In a car's two-stage gearbox this shaft takes 1,097 Nm from the first-stage wheel fixed on it and passes it to the final wheel, which has 83 teeth of module 2.5, right-handed at 20 degrees, 142.33 mm away. Along the shaft, from the inner face of the first bearing: that bearing (40 mm bore, 18 wide) lies at -18 to 0, the final wheel at 3 to 44, the first-stage wheel's hub at 49 to 88, with a 52 mm shrink bore up to 79 and then a spline of 48 teeth, module 1, and a second such bearing at 88 to 106. The first-stage wheel is left-handed and adds 5.3 kN of thrust; 300,000 shafts are needed a year, at up to 6,900 rpm.

The centre distance leaves a pitch radius of 31.9 mm, which is 24 teeth. They are cut on the shaft itself, left-handed to suit the final wheel, and run from 2 to 49 mm, past its face on both sides. The tooth load is 1,097 / 0.0319 = 34.4 kN and its thrust 12.5 kN. The first-stage wheel pushes the other way, so the bearings see 7.2 kN.

The wheel's seat is 52.08 mm across, 0.08 tight. It lies below the tooth roots, so the pinion's end is the wheel's shoulder. The spline backs up the shrink fit. If it carried everything, the 44.6 mm neck before it would see 66 MPa in torsion, with the 20 mm bore allowed for.

The second bearing stands against the wheel's hub, so no nut or ring is needed there. The shaft is forged in 16MnCr5, turned, hobbed and case-hardened. Journals, wheel seat and pinion teeth are then ground: hardening distorts the teeth, and they run at up to 23 m/s.

CAD program (CadQuery, mm):

```python
"""Intermediate shaft, along Z. The first bearing's inner face, from which places are given, is at Z = -11."""

import math
import cadquery as cq

FIT = 0.008  # on the radius of a journal: m5


def polar(r, angle):
    return r * math.cos(math.radians(angle)), r * math.sin(math.radians(angle))


def pitch_radius(module, teeth, helix):
    return module * teeth / 2 / math.cos(math.radians(helix))


PINION_2 = (2.5, 24, -20, -9, 38)
BACKLASH = 0.12
LAY_SPLINE = (1, 48, 0, 69, 76)
LAY_SEAT, WHEEL_FIT = 52, 0.08  # the intermediate wheel is shrunk on
B208 = (40, 80, 18)


def involute(module, teeth, helix=0, z=0, backlash=BACKLASH, top=1, bottom=1.25, angle=20):
    """The outline of involute teeth, the first on X."""
    r = pitch_radius(module, teeth, helix)
    base = r * math.cos(math.atan(math.tan(math.radians(angle)) / math.cos(math.radians(helix))))
    tip, root = r + top * module, r - bottom * module

    def roll(x):
        pressure = math.acos(min(base / x, 1))
        return math.degrees(math.tan(pressure) - pressure)

    radii = [root + (tip - root) * k / 5 for k in range(6)]
    flank = [(x, 90 / teeth - math.degrees(backlash / 2 / r) + roll(r) - roll(x)) for x in radii]

    outline = cq.Workplane("XY", origin=(0, 0, z)).moveTo(*polar(root, -flank[0][1]))
    for k in range(teeth):
        a = 360 * k / teeth
        rising = [polar(x, a - w) for x, w in flank]
        falling = [polar(x, a + w) for x, w in reversed(flank)]
        outline = (
            outline.spline(rising[1:], includeCurrent=True)
            .threePointArc(polar(tip, a), falling[0])
            .spline(falling[1:], includeCurrent=True)
            .threePointArc(polar(root, a + 180 / teeth), polar(root, a + 360 / teeth - flank[0][1]))
        )
    return outline.close()


def twist(gear, z):
    """How far the teeth have wound on at z, in degrees."""
    return math.degrees((z - gear[3]) * math.tan(math.radians(gear[2])) / pitch_radius(*gear[:3]))


def toothed(gear, backlash=BACKLASH):
    module, teeth, helix, z0, z1 = gear
    outline = involute(module, teeth, helix, z0, backlash)
    return outline.twistExtrude(z1 - z0, twist(gear, z1)) if helix else outline.extrude(z1 - z0)


JOURNAL = B208[0] / 2 + FIT
LAY_PROFILE = [(19, -29), (JOURNAL, -28), (JOURNAL, -11), (25, -11), (25, 38),
               ((LAY_SEAT + WHEEL_FIT) / 2, 38), ((LAY_SEAT + WHEEL_FIT) / 2, 57), (25, 58.5), (22.3, 58.5), (22.3, 76), (JOURNAL, 76), (JOURNAL, 94), (19, 95)]

shaft = (
    cq.Workplane("XZ")
    .polyline([(0, -29), *LAY_PROFILE, (0, 95)])
    .close()
    .revolve(360, (0, 0, 0), (0, 1, 0))
    .union(toothed(PINION_2))
    .union(toothed(LAY_SPLINE, 0.06))
    .cut(cq.Workplane("XY", origin=(0, 0, -29)).circle(20 / 2).extrude(124))
)

result = shaft
```
